In a hand arbor press, this toothed shaft drives the ram down when a lever turns it. Positions run along the shaft from the ram's axis, positive towards the lever.

- Rack on the ram: module 2.5, 20°, 25.4 mm wide; its reference line is 16.25 mm from the shaft's axis.
- The ram may move no more than 100 mm a turn, or the lever gets too heavy.
- Frame: the shaft enters through a 38 mm bore that ends at -15; from there to -30.5 it runs in a 25 mm bore.
- Lever hub: 26 mm bore from +15 to +69, slid on from the end and held by an 8 mm cross pin at +59.
- Retaining collar: 25 mm bore, from -30.6 to -44.6, with an M6 set screw at -37.6.
- Torque: 200 Nm, from the hub to the teeth.

Twelve teeth move the ram 94.2 mm a turn; thirteen would move it 102 mm. At this count a plain profile is undercut, so I shift it by 0.5 module, which also matches the 16.25 mm to the rack. The tips are shortened to 36.8 mm and pass the 38 mm bore. The toothed part is 29 mm wide and so covers the whole rack.

The root diameter is 26.25 mm. The hub's seat (25.97 mm) and the far journal (24.94 mm) both lie below it, so a hob runs out freely at either end. Small undercuts beside the teeth give the grinding wheel room.

The material is quenched and tempered 42CrMo4, turned and hobbed, with the teeth hardened and the seat and journal ground. The seat ends 1 mm short of the hub's bore, so the hub never bottoms on it. A flat, 8 mm wide, takes the collar's screw, so that its burr cannot jam the collar.

The model, in FreeCAD:

```python
"""Pinion. Teeth, far journal and hub seat in one piece"""

from math import acos, cos, pi, radians, sin, tan
import FreeCAD as App
import Part
from FreeCAD import Vector

CHAMFER = 1
RUN, FLOAT = 0.06, 0.1  # play of the journals and at each thrust face
MODULE, PRESSURE_ANGLE = 2.5, 20
TEETH = 12
SHIFT = 0.5
BACKLASH = 0.15
PITCH, PITCH_R = pi * MODULE, MODULE * TEETH / 2
HEAD_W = 64
SPOT = 1.5
CROSS_PIN_D = 8
CROSS_PIN_AT = 59
PINION_D = 36.8
PINION_W = 29
JOURNAL_D, SEAT_D, SEAT_L, SLIP, UNDERCUT_R = 25, 26, 53.5, 0.03, 1
COLLAR_W = 14
FLAT = 1.5
FLAT_W = 8
COLLAR_AT = SPOT - HEAD_W / 2 - FLOAT - COLLAR_W / 2
PINION_END = COLLAR_AT - COLLAR_W / 2 - CHAMFER


def tooth_gap():
    """One involute gap of the pinion, about the x axis."""
    # The hob leaves a radius at the root
    angle = radians(PRESSURE_ANGLE)
    base, root = PITCH_R * cos(angle), PITCH_R - (1.25 - SHIFT) * MODULE
    at_pitch = (PITCH / 2 - 2 * SHIFT * MODULE * tan(angle) + BACKLASH) / (2 * PITCH_R)

    def flank(r):
        roll = acos(min(1, base / r))
        turn = at_pitch - (tan(angle) - angle) + (tan(roll) - roll)
        return Vector(r * cos(turn), r * sin(turn), 0)

    involute = [flank(base + k * k / 7) for k in range(7)]
    curve = Part.BSplineCurve()
    curve.interpolate(involute)
    half = Part.Wire([
        Part.makePolygon([Vector(root, 0, 0), flank(root), involute[0]]),
        curve.toShape(),
        Part.makeLine(involute[-1], Vector(PINION_D / 2 + 1, 0, 0)),
    ])
    outline = Part.Wire([half, half.mirror(Vector(0, 0, 0), Vector(0, 1, 0))])
    return Part.Face(outline).extrude(Vector(0, 0, PINION_W))


gap, side = tooth_gap(), PINION_W / 2
journal_r, seat_r = (JOURNAL_D - RUN) / 2, (SEAT_D - SLIP) / 2

# The arcs are the undercuts for the grinding wheel
profile = Part.Wire([
    Part.makePolygon([
        Vector(0, 0, PINION_END),
        Vector(journal_r - CHAMFER, 0, PINION_END),
        Vector(journal_r, 0, PINION_END + CHAMFER),
        Vector(journal_r, 0, -side - 2 * UNDERCUT_R),
    ]),
    Part.Arc(
        Vector(journal_r, 0, -side - 2 * UNDERCUT_R),
        Vector(journal_r - UNDERCUT_R, 0, -side - UNDERCUT_R),
        Vector(journal_r, 0, -side),
    ).toShape(),
    Part.makePolygon([
        Vector(journal_r, 0, -side),
        Vector(PINION_D / 2, 0, -side),
        Vector(PINION_D / 2, 0, side),
        Vector(seat_r, 0, side),
    ]),
    Part.Arc(
        Vector(seat_r, 0, side),
        Vector(seat_r - UNDERCUT_R, 0, side + UNDERCUT_R),
        Vector(seat_r, 0, side + 2 * UNDERCUT_R),
    ).toShape(),
    Part.makePolygon([
        Vector(seat_r, 0, side + 2 * UNDERCUT_R),
        Vector(seat_r, 0, side + SEAT_L - CHAMFER),
        Vector(seat_r - CHAMFER, 0, side + SEAT_L),
        Vector(0, 0, side + SEAT_L),
        Vector(0, 0, PINION_END),
    ]),
])
pinion = Part.Face(profile).revolve(Vector(0, 0, 0), Vector(0, 0, 1), 360)

# Gaps above the middle of the teeth, then the same turned over for below
gaps = [gap.rotated(Vector(0, 0, 0), Vector(0, 0, 1), i * 360 / TEETH) for i in range(TEETH)]
pinion = pinion.cut(gaps).cut([g.rotated(Vector(0, 0, 0), Vector(1, 0, 0), 180) for g in gaps])

cross_pin = Part.makeCylinder(
    CROSS_PIN_D / 2, SEAT_D, Vector(0, SEAT_D / 2, CROSS_PIN_AT), Vector(0, -1, 0)
)
# flat for the collar's screw
flat = Part.makeBox(
    JOURNAL_D, 2 * FLAT, FLAT_W,
    Vector(-JOURNAL_D / 2, JOURNAL_D / 2 - FLAT, COLLAR_AT - FLAT_W / 2),
)

result = pinion.cut(cross_pin).cut(flat).removeSplitter()
Part.show(result)
```
